Encloses a rack drive and sensor boxes on a carriage shelf against spatter and dust.

Datum: the shelf's front left corner, upper face.
- Shelf: 370 mm wide, 322 mm deep, 12 mm aluminium; its edges may be tapped. A separate wall, 360 mm wide and 264 mm high, closes the back. Wall and lid have cable openings of their own.
- The drive's motor reaches 260 mm up.
- A flat lid closes the top and is joined to the hood. With the units on it, it weighs 15 kg.
- Front: motor leads with 18 mm plugs pass at 90 mm across, 101 mm up; one 4 mm switch lead with its plug at 160 mm across, 51 mm up.
- Left side: another switch lead passes at 117 mm back, 56 mm up. An M12 proximity switch looks out at 57 mm back, 166 mm up.
- Must lift off for service.
- 60 a year.

With the back and the top closed by others, three walls are left, so one strip with two bends does it. It is 2 mm DC01, laser-cut and bent, and wraps the shelf closely: 375 mm wide and 324.5 mm deep outside. Inside it is 371 mm wide, and its front wall stands 0.5 mm off the shelf: with no play on these three sides, paint and bending errors could make it jam. The lid, 374 x 324 mm, stands back 0.5 mm on the same sides, which leaves a ledge for its weld.

It is 280 mm high. The lower 12 mm cover the shelf's edge, where two M4 screws on each side hold it, and the rest leaves 8 mm between motor and lid. The lid's 15 kg is little for three upright walls, and once welded on it keeps them square.

The motor leads get an opening of 50 x 90 mm, so the plugs pass even with an edge strip fitted. The single leads, one at the side and one in front, get 24 x 30 mm each. The switch sits in a 12.5 mm hole. All openings are cut in the flat, before bending.

Against dust, bare openings would fall short. With a 2 mm edge strip on, one of 50 x 90 mm still stands 46 x 86 mm open round thin leads, so only the motor leads get that size. Each opening is closed inside by a 2 mm EPDM sheet that laps it by 15 mm, with an upright slit as high as the opening for leads and plugs. The edge strip's lip takes up to 6 mm of that lap; on the other 9 mm, foam tape as thick as the lip, 2 mm, holds the sheet. Only chinks beside the leads remain, and the 0.5 mm gap round the shelf's edge, which is 12 mm deep and opens downward.

At the back wall, 5.5 mm would stay open on each side and 4 mm between its top and the lid. Self-adhesive foam strip, 10 mm wide and 8 mm thick, fills these gaps. It is stuck inside along the back edges of the hood's sides, above the shelf, and under the back edge of the lid. The designers of wall and lid are asked for slit sheets too, as their cable openings of 130 x 150 and 80 x 40 mm would still let dust in.

The part in CadQuery (millimetres):

```python
"""Near hood. The shelf's front left corner, upper face, lies at (-90, 3, 234); x points right, y back and z up."""

import cadquery as cq

SKIN = 2  # thickness of the sheet
PLAY = 0.5  # between the shelf and each of the three walls, for paint and bending errors
CARRIAGE_Z = (-145, 222)
SHELF_X, SHELF_Y, SHELF_T = (-90, 280), (3, 325), 12
SHELF_TOP = CARRIAGE_Z[1] + SHELF_T
HOOD_TOPS = (502, 662)
HOOD_SCREW_YS = (60, 270)
MOTOR_WAY_AT = (0, 335)
SIDE_WAY_AT = (120, 290)
HOOD_WAY = (50, 90)
LEAD_WAY_AT = (70, 285)
LEAD_WAY = (24, 30)
GAP_SENSOR = (SHELF_X[0], 60, 400)  # looks at the other carriage


def window(plane, centre, width, height, depth, radius=8):
    """A rounded opening that reaches depth to each side of the plane."""
    opening = cq.Sketch().rect(width, height).vertices().fillet(radius)
    return plane.center(*centre).placeSketch(opening).extrude(depth, both=True)


def hood(top):
    left, right, front = SHELF_X[0] - PLAY - SKIN, SHELF_X[1] + PLAY + SKIN, SHELF_Y[0] - PLAY - SKIN
    back = SHELF_Y[1]
    section = [
        (left, back),
        (left, front),
        (right, front),
        (right, back),
        (right - SKIN, back),
        (right - SKIN, front + SKIN),
        (left + SKIN, front + SKIN),
        (left + SKIN, back),
    ]
    wrap = (
        cq.Workplane("XY", origin=(0, 0, CARRIAGE_Z[1]))
        .polyline(section)
        .close()
        .extrude(top - CARRIAGE_Z[1])
    )
    wrap = wrap.edges("|Z").edges(">>Y[1]").fillet(SKIN)  # inside of the bends
    wrap = wrap.edges("|Z").edges("<Y").fillet(2 * SKIN)  # outside of the bends

    side = cq.Workplane("YZ", origin=(left, 0, 0))
    screws = (
        side.pushPoints([(y, SHELF_TOP - SHELF_T / 2) for y in HOOD_SCREW_YS])
        .circle(4.5 / 2)
        .extrude(right - left)
    )
    return (
        wrap.cut(screws)
        .cut(window(cq.Workplane("XZ"), MOTOR_WAY_AT, *HOOD_WAY, 2 * SKIN))  # leads of the lifter's motor
        .cut(window(cq.Workplane("YZ", origin=(left, 0, 0)), SIDE_WAY_AT, *LEAD_WAY, SKIN))  # lead of one of its switches
        .cut(window(cq.Workplane("XZ"), LEAD_WAY_AT, *LEAD_WAY, 2 * SKIN))
    )


sensor_hole = cq.Workplane("YZ", origin=GAP_SENSOR).circle(12.5 / 2).extrude(-(PLAY + SKIN))

result = hood(HOOD_TOPS[0]).cut(sensor_hole)
```
